A small upright lever passes the pilot's hand movement to an actuator's valve link. It turns together with an input fork, which surrounds its lower half.

Heights are from a 6.02 mm cross pin, pressed through fork and lever. The pivot bolt is 23.2 mm up and the link's bolt 43.2 mm up; both are 4.72 mm and turn freely. The fork's slot is 11.1 mm wide, open to the rear, with its floor 9.5 mm ahead of the pin.

A fixed lug, 5.4 mm thick, stands inside the lever around pin and pivot, up to 28.2 mm. The link's eye is also 5.4 mm thick, with a 7.2 mm radius centred 1.8 mm above its bolt, and its edges are rounded by 1.5 mm. It leaves rearward, dropping 4°.

Forces are small: about 13 N at the link, and at most 0.32 kN at the pivot, shared with the fork. Play counts: 0.01 mm per hole. Outdoors, -54 to +82 °C. The yearly number is 300.

Play matters here, not strength. The lever is a plain bar of 420 stainless, 10.9 by 11 mm and 64 mm long, hardened so that the freely turning bolts do not wear its holes.

The width leaves 0.1 mm each side in the fork. Two slots 5.6 mm wide take the lug and the link's eye, with 0.1 mm free on each side of them. The lower slot is open at the bottom, so the lever slides over the lug. The upper one is closed. Sides of 2.65 mm remain, and a bridge 1.8 mm thick at its thinnest ties them together between the slots. The slots are milled on an angle plate and slope down 10° to the rear, the way the link leaves.

After hardening, the two 4.73 mm bolt holes and the 6 mm pin hole are ground in position to 0.01 mm, because the bolt and pin must also pass through the fork.

CAD program (FreeCAD, mm):

```python
"""Valve lever."""

from math import cos, radians, sin

import FreeCAD as App
import Part
from FreeCAD import Vector

PIVOT_Z, BOLT_PITCH = 23.2, 20
DRIVE_Z = PIVOT_Z + BOLT_PITCH
LEVER_W, LEVER_T, LEVER_TOP, LEVER_BOTTOM, LEVER_EDGE = 10.9, 11, 57.5, -6.5, 0.5
SLOT_W, UPPER_SLOT, LOWER_SLOT_TOP, SLOT_SLOPE = 5.6, (35.3, 54.5), 33.5, 10  # on the front face
BOLT_HOLE = 4.73
STOP_PIN_HOLE = 6
LEFT = Vector(-1, 0, 0)


def reamed(at, way, d, depth):
    ream = Part.makeCylinder(d / 2, depth + 0.5, at - way * 0.5, way)
    sink_r = (d + 0.6) / 2
    sink = Part.makeCone(sink_r, 0, sink_r, at, way)
    return ream.fuse(sink)


LEVER_HOLES = [*(reamed(Vector(LEVER_W / 2, 0, z), LEFT, BOLT_HOLE, LEVER_W + 1) for z in (PIVOT_Z, DRIVE_Z)),
               reamed(Vector(LEVER_W / 2, 0, 0), LEFT, STOP_PIN_HOLE, LEVER_W + 1)]


SLOT_UP = Vector(0, sin(radians(SLOT_SLOPE)), cos(radians(SLOT_SLOPE)))
SLOT_NORMAL = Vector(0, -cos(radians(SLOT_SLOPE)), sin(radians(SLOT_SLOPE)))


def lever_slots():
    slots = []
    r = SLOT_W / 2

    def point(x, y):
        return Vector(x, 0, 0) + SLOT_UP * y - SLOT_NORMAL * (2 * LEVER_T)

    for ends in (UPPER_SLOT, (LEVER_BOTTOM - SLOT_W, LOWER_SLOT_TOP)):
        bottom, top = (SLOT_UP.dot(Vector(0, -LEVER_T / 2, z)) for z in ends)
        outline = Part.Wire([
            Part.LineSegment(point(r, bottom + r), point(r, top - r)).toShape(),
            Part.Arc(point(r, top - r), point(0, top), point(-r, top - r)).toShape(),
            Part.LineSegment(point(-r, top - r), point(-r, bottom + r)).toShape(),
            Part.Arc(point(-r, bottom + r), point(0, bottom), point(r, bottom + r)).toShape(),
        ])
        slots.append(Part.Face(outline).extrude(SLOT_NORMAL * (4 * LEVER_T)))
    return slots


x, y = LEVER_W / 2, LEVER_T / 2
section = Part.makePolygon([
    Vector(-x + LEVER_EDGE, -y, LEVER_BOTTOM),
    Vector(x - LEVER_EDGE, -y, LEVER_BOTTOM),
    Vector(x, -y + LEVER_EDGE, LEVER_BOTTOM),
    Vector(x, y, LEVER_BOTTOM),
    Vector(-x, y, LEVER_BOTTOM),
    Vector(-x, -y + LEVER_EDGE, LEVER_BOTTOM),
    Vector(-x + LEVER_EDGE, -y, LEVER_BOTTOM),
])
lever = Part.Face(section).extrude(Vector(0, 0, LEVER_TOP - LEVER_BOTTOM))
for tool in lever_slots() + LEVER_HOLES:
    lever = lever.cut(tool)

result = lever.removeSplitter()
Part.show(result)
```
